The last arm of a phone stabiliser is a plastic channel, open below, with a motor's circuit board and wires inside. Design the lid that closes it; 100,000 a year.

Datum: the motor's axis at the channel's lower edge, x along the arm, z up into it. The edge is a disc of 20.8 mm radius, blended by 14 mm radii into a strip 22.2 mm wide. Its flat part and a slope of 16° downward would cross at x 41, and a 101 mm radius joins them; the slope meets the front of a drum at x 77. There the channel leaves a gap in the drum's front, 19.3 mm wide and 3.5 mm high below the edge, which the lid must also close. The gap ends at x 80.7. The drum's axis runs parallel to the slope, 17 mm above its edge; the drum's side is a cone, of 20.5 mm radius at the front and 21.5 mm radius 15 mm further on.

Inside the disc the wall's bore is 38.4 mm. Bosses for 1.7 x 5 mm screws (head 3.2 x 1.4 mm) stand at x -17.3, 27 and 64; their mouths lie 1.2, 1.2 and 1.65 mm inside the edge. The lid carries no load but is seen and touched, and comes off for repair.

Since the lid carries no load, it can be thin: 1.3 mm of ABS, following the arm's outline and its 16° fall. The outer edges are rounded by 0.9 mm, as hands touch them.

Two wells in the strip sink the screw heads 1.5 mm or more, so the 1.4 mm heads stay below the surface. A well that deep would cut through a 1.3 mm lid, so each is surrounded by a 5.6 mm boss on the inside, with 1 mm of floor under the head. The bosses reach up to the arm's own. At the round end the boss is cut off 19.05 mm from the motor's axis, to clear the arm's wall. A well 1.5 mm deep, which reaches 19.1 mm, would break through its side in a slit 0.9 mm wide and 0.2 mm high. So this well is only 1.1 mm deep and ends within the lid's thickness, with 0.2 mm of plastic over its outermost edge. The floor under this head is 1.4 mm thick, and the 5 mm screw still goes 3.6 mm into the arm's boss. The price is that this one head stands 0.3 mm proud of the lid, where it can be seen and felt.

A ring 1 mm high stands 0.15 mm inside the 38.4 mm bore and locates the round end. It stops where the strip begins, which leaves the wires their way. At the other end a tongue, 18.9 mm wide, turns down and fills the gap in the drum, flush with the drum's side. A solid bar there would be about 3.5 mm thick, 2.7 times the lid, and would sink where it is seen. So the tongue is hollowed from the inside to walls of 1.3 mm, and stays open toward the drum's inside.

Parting along the inner face keeps the seam at the joint with the arm.

CAD program (CadQuery, mm):

```python
"""Beam cover, the arm's lid. Z = 0 is its outer face on the motor's axis, 1.3 mm below the channel's edge from which the brief measures."""

import math
import cadquery as cq

ARM_KINK = 16
ROLL_AT = (96.5, 3)  # x, z of a point on the drum's axis, 15.3 mm behind its front
WALL, COVER, RIB, DRAFT = 1.6, 1.3, 1, 0.7
PASS_D = 2
WELL_D, WELL_OUT, WELL_DEPTH, WELL_FLOOR = 3.6, 5.6, 1.5, 1  # sunk seat of a screw's head
DRUM_SCREW_R = 17.3  # from the motor's axis to the screw in the round end
DRUM_SCREW_SEAT = 1.1  # its well ends within the lid, as the arm's wall leaves no room for a boss all round it; the head stands 0.3 proud
TILT_R, TILT_HEIGHT, TILT_FLARE = 20.8, 18, 14
BEAM_HALF = 11.1
BEAM_ROOT = (-3.4, -18.3)
BEAM_BEND = 100
ROTOR_R = (21.5, 20.5)
ROTOR_LENGTH = 15.3
BEAM_SCREWS = (27, 64)


def tan(angle):
    return math.tan(math.radians(angle))


def xz(frame, x, z):
    """A point of a frame that is turned about Y, in the frame round it."""
    spot = (frame * cq.Location((x, 0, z))).toTuple()[0]
    return spot[0], spot[2]


ROLL_END = cq.Location((ROLL_AT[0], 0, ROLL_AT[1]), (0, 1, 0), ARM_KINK - 90)  # the drum's frame: Z runs along its axis, toward the motor


def turned(points):
    """A section (r, z), revolved about Z."""
    return cq.Workplane("XZ").polyline(points).close().revolve(360, (0, 0, 0), (0, 1, 0))


def slab(points, half=40):
    """A side view (x, z), drawn out to both sides."""
    return cq.Workplane("XZ").polyline(points).close().extrude(half, both=True)


def peg(d, z0, z1, lean=0.0):
    """A round boss or hole along Z: d across at z0, narrowing toward z1."""
    r = d / 2
    return turned([(0, z0), (r, z0), (r - abs(z1 - z0) * tan(lean), z1), (0, z1)])


def wedge(half, z0, z1, lean=DRAFT):
    """Everything between two drafted side faces: half wide at z0, narrowing toward z1."""
    narrow = half - abs(z1 - z0) * tan(lean)
    return (
        cq.Workplane("YZ")
        .polyline([(-half, z0), (half, z0), (narrow, z1), (-narrow, z1)])
        .close()
        .extrude(130, both=True)
    )


def keyhole(radius, half, reach, flare, z0, z1, lean=DRAFT):
    """A drum with an arm toward X, blended in plan and narrowing upward from z0."""
    # centre of the blend, and where it touches the drum
    cx, cy = math.sqrt((radius + flare) ** 2 - (half + flare) ** 2), half + flare
    tx, ty = cx * radius / (radius + flare), cy * radius / (radius + flare)
    return (
        cq.Workplane("XY", origin=(0, 0, z0))
        .moveTo(reach, half)
        .lineTo(cx, half)
        .tangentArcPoint((tx, ty), relative=False)
        .threePointArc((-radius, 0), (tx, -ty))
        .tangentArcPoint((cx, -half), relative=False)
        .lineTo(reach, -half)
        .close()
        .extrude(z1 - z0, taper=lean)
    )


def well_hole(seat):
    """The sunk seat of a cover's screw, whose head bears at the height seat."""
    return turned([(0, seat - 6), (WELL_D / 2 + 0.1, seat - 6), (WELL_D / 2, seat), (PASS_D / 2, seat), (PASS_D / 2, seat + 2), (0, seat + 2)])


def beam_underside(lift=0.0, start=-30, end=ROTOR_LENGTH - 1):
    """Start, the bend's first, middle and last point, and root."""
    root = xz(ROLL_END, BEAM_ROOT[1] + lift, end)
    radius = BEAM_BEND + lift
    corner = root[0] - (lift - root[1]) / tan(ARM_KINK)
    centre = corner - radius * tan(ARM_KINK / 2)
    bend = [
        (centre + radius * math.sin(math.radians(a)), lift - radius + radius * math.cos(math.radians(a)))
        for a in (0, ARM_KINK / 2, ARM_KINK)
    ]
    return [(start, lift), *bend, root]


def beam_screws():
    """x and height of the seat of each screw in the curved arm's cover."""
    root = beam_underside()[-1]
    on_slope = root[1] + (root[0] - BEAM_SCREWS[1]) * tan(ARM_KINK) + 0.5
    return [(x, z + WELL_DEPTH) for x, z in ((-DRUM_SCREW_R, 0), (BEAM_SCREWS[0], 0), (BEAM_SCREWS[1], on_slope))]


def cover_tongue():
    """Closes the channel's end in the roll drum, flush with it; hollow, and open toward the drum's inside."""
    root = xz(ROLL_END, BEAM_ROOT[1] + COVER, ROTOR_LENGTH + 1)
    end = xz(ROLL_END, BEAM_ROOT[0] - WALL, ROTOR_LENGTH)[0]  # the corner at which the channel meets the roll drum
    top = root[1] - (end - root[0]) * tan(ARM_KINK)
    drum = turned([(0, 0), (ROTOR_R[0], 0), (ROTOR_R[1], ROTOR_LENGTH), (ROTOR_R[1] - 2, ROTOR_LENGTH + 2), (0, ROTOR_LENGTH + 2)])
    core = turned([(0, 0), (ROTOR_R[0] - COVER, 0), (ROTOR_R[1] - COVER, ROTOR_LENGTH), (0, ROTOR_LENGTH)])
    hollow = slab([(root[0] + COVER, root[1]), (end + 1, root[1]), (end + 1, top - 6), (root[0] + COVER + 1.5, top - 6)])  # leaves walls as thick as the lid
    return (
        slab([root, (end, top), (end - 0.1, top - 6), (root[0] + 1.5, top - 6)])
        .intersect(wedge(BEAM_HALF - WALL - 0.05, root[1], top - 6))
        .intersect(drum.val().moved(ROLL_END))
        .cut(hollow.intersect(core.val().moved(ROLL_END)))
    )


def make_beam_cover():
    screws = beam_screws()
    inside, outside = beam_underside(COVER, end=ROTOR_LENGTH + 0.1), beam_underside(end=ROTOR_LENGTH + 0.6)
    lid = (
        cq.Workplane("XZ")
        .moveTo(*inside[0])
        .lineTo(*inside[1])
        .threePointArc(inside[2], inside[3])
        .lineTo(*inside[4])
        .lineTo(*outside[4])
        .lineTo(*outside[3])
        .threePointArc(outside[2], outside[1])
        .lineTo(*outside[0])
        .close()
        .extrude(40, both=True)
    )
    below = (
        cq.Workplane("XZ")
        .moveTo(*outside[0])
        .lineTo(*outside[1])
        .threePointArc(outside[2], outside[3])
        .lineTo(*outside[4])
        .lineTo(outside[4][0], -20)
        .lineTo(-30, -20)
        .close()
        .extrude(40, both=True)
    )

    cover = keyhole(TILT_R + 0.2, BEAM_HALF + 0.2, 100, TILT_FLARE, -16, TILT_HEIGHT + 2).intersect(lid)
    cover = (
        cover.faces()
        .filter(lambda f: f.normalAt().z < -0.9)
        .edges()
        .filter(lambda e: not (e.geomType() == "LINE" and abs(e.Center().y) < 1))
        .fillet(COVER - 0.4)
    )

    top = cq.Workplane("XY", origin=(0, 0, COVER))
    cover = cover.union(top.circle(TILT_R - WALL - 0.15).circle(TILT_R - WALL - RIB - 0.15).extrude(1))
    cover = cover.cut(top.center(TILT_R, 0).rect(10, 16).extrude(1))
    for x, seat in screws:
        cover = cover.union(peg(WELL_OUT, seat + WELL_FLOOR, seat - 4, -2).translate((x, 0, 0)))
    cover = cover.cut(below)
    cover = cover.cut(
        cq.Workplane("XY", origin=(0, 0, COVER)).circle(TILT_R).circle(TILT_R - WALL - 0.15).extrude(5 - COVER)
    )
    cover = cover.union(cover_tongue())

    # the shallow well in the round end
    for x, seat in [(-DRUM_SCREW_R, DRUM_SCREW_SEAT), *screws[1:]]:
        cover = cover.cut(well_hole(seat).translate((x, 0, 0)))
    return cover


result = make_beam_cover()
```
